The main spring of a snap-action switch pushes between a fixed post and a pin on a swinging cam, and this part must anchor it at the post and keep it pointed at the pin. From the centre of the 7.1 mm post, the spring's end sits 6.5 mm out, the 8 mm pin moves between 80.1 mm and 67 mm while the line swings 17 degrees to each side, and at mid-swing a 14 mm sleeve is centred 99 mm out in line. The spring is 18 mm outside with a 13.2 mm bore and gives 60 to 206 N; a 1.5 mm strip from the pin shares its bore, and both strips must fit the 3.3 mm bearing length of the pin. Make 2,000 a year for greased, indoor use.

The rod has to follow the pin's direction but not its distance, so it has a round eye at the post and a long slot at the pin. It is laser-cut from 1.5 mm S235 and zinc plated. With the strip beside it, it takes 3 mm of the pin's 3.3 mm.

The eye is 7.5 mm, free to turn on the post. The 20 mm wide head ends in shoulders 6.5 mm from the post's centre, where the spring sits. Its 206 N goes straight back into the post at 206 / (7.1 x 1.5) = 19 MPa.

The tongue is 12.4 mm wide to slide in the 13.2 mm bore. Its 9.2 mm slot covers the pin's 13 mm of travel with about 1.6 mm to spare at each end. Only 1.6 mm remains on each side, which is enough because those legs guide and carry no spring force. The tip stays 3.6 mm clear of the sleeve.

The model, in OpenSCAD:

```openscad
// Spring rod.

$fn = 96;

function polar(r, angle) = [r * cos(angle), r * sin(angle)];

T = 1.5;
STANDOFF = 7.1;
AXIS = [114.5, 99];  // the cam swings about it; centre of the 14 mm sleeve
SPRING_POST = [213.5, 99];
PLAY = 0.4;
CAM_SWING = 46;
TOGGLE_R = 32;
ROD_SHOULDER = 6.5;
ROD_W = 12.4;
ROD_SLOT = 9.2;
TOGGLE = AXIS + polar(TOGGLE_R, CAM_SWING);
STRUT = norm(TOGGLE - SPRING_POST);
DEAD_CENTRE = SPRING_POST[0] - AXIS[0] - TOGGLE_R;
MAIN_SPRING_OUTER = 18;
LEVER_R = 8;

// A rectangle with its corners rounded.
module rect(x0, x1, y0, y1, r) {
    offset(r) offset(delta = -r)
        translate([x0, y0]) square([x1 - x0, y1 - y0]);
}

// A slot along x, with its end arcs centred on x0 and x1.
module slot(x0, x1, w) {
    hull()
        for (x = [x0, x1])
            translate([x, 0]) circle(d = w);
}

// One of the two strips that slide on each other in the main spring; each has shoulders for one of its ends.
module spring_guide(shoulder, length) {
    rect(-LEVER_R, shoulder, -MAIN_SPRING_OUTER / 2 - 1, MAIN_SPRING_OUTER / 2 + 1, 1);
    slot(0, length, ROD_W);
}

linear_extrude(T)
    difference() {
        spring_guide(ROD_SHOULDER, STRUT + 2);
        slot(DEAD_CENTRE - 1, STRUT + 1, ROD_SLOT);
        circle(d = STANDOFF + PLAY);
    }
```
